A pole of a 160 A switch is closed by two parallel bars on a rotor, which grip a fixed blade at each end. This is one of the bars. Coordinates start at the rotor's axis.
- 80 A continuous; 4.25 kA in a short circuit
- Blades 4 mm thick; the upper one's facing edge runs from (-1, 41) to (5.6, 24), the lower one is the same turned half round
- Closed, the bar lies 18° clockwise from the y axis; open, 18° anticlockwise, with at least 8 mm of air to each blade
- The rotor is 25 mm in diameter and carries the bar in a window 12.2 mm wide, centred by a 4 mm pin on the axis
- A spring presses with 43 N at the middle; in a short circuit the bars' attraction adds 27 N
- Nothing beyond 34 mm from the axis
- Contact faces must stay low in resistance, at +40 °C
- 120,000 a year

Current and air gap pull the width in opposite directions. The bar is blanked from 4 mm copper strip and is 65 mm long. At the tips it is 7.6 mm wide, so 80 A flows through 30 mm², or 2.6 A/mm². Open, that leaves 8.5 mm to the blade. Tips as wide as the middle, 12 mm, would leave only 6.3 mm.

The middle is 12 mm wide to fit the rotor's window. Its 4.2 mm hole for the pin leaves 7.8 x 4 = 31 mm², so the hole is no bottleneck.

In a short circuit the bar is pressed with 43 + 27 = 70 N between supports about 28 mm from the axis. That bends it with 35 x 28 / 20.8 = 47 N/mm² beside the hole, which copper strip bears.

The tips are rounded to 3.7 mm, without corners where an arc would settle. Silver plating of 6 µm keeps the faces from oxidising. The bar is the same either way up and either end first.

The model, in CadQuery:

```python
"""Moving bar."""

import cadquery as cq

PLAY = 0.2
BAR_R = 32.5
BAR_TIP = 7.6
BAR_W = 12
BAR_T = 4
BAR_PIN_D = 4
BAR_HALF = [(BAR_TIP / 2, -BAR_R), (BAR_TIP / 2, -17), (BAR_W / 2, -12), (BAR_W / 2, 12), (BAR_TIP / 2, 17), (BAR_TIP / 2, BAR_R)]


def symmetric(half):
    return half + [(-x, y) for x, y in half[::-1]]


result = (
    cq.Workplane("XY")
    .polyline(symmetric(BAR_HALF))
    .close()
    .extrude(BAR_T)
    .edges("|Z exc (<Y or >Y)")
    .fillet(4)
    .edges("|Z and (<Y or >Y)")
    .fillet(3.7)
    .faces(">Z")
    .workplane()
    .hole(BAR_PIN_D + PLAY)
)
```
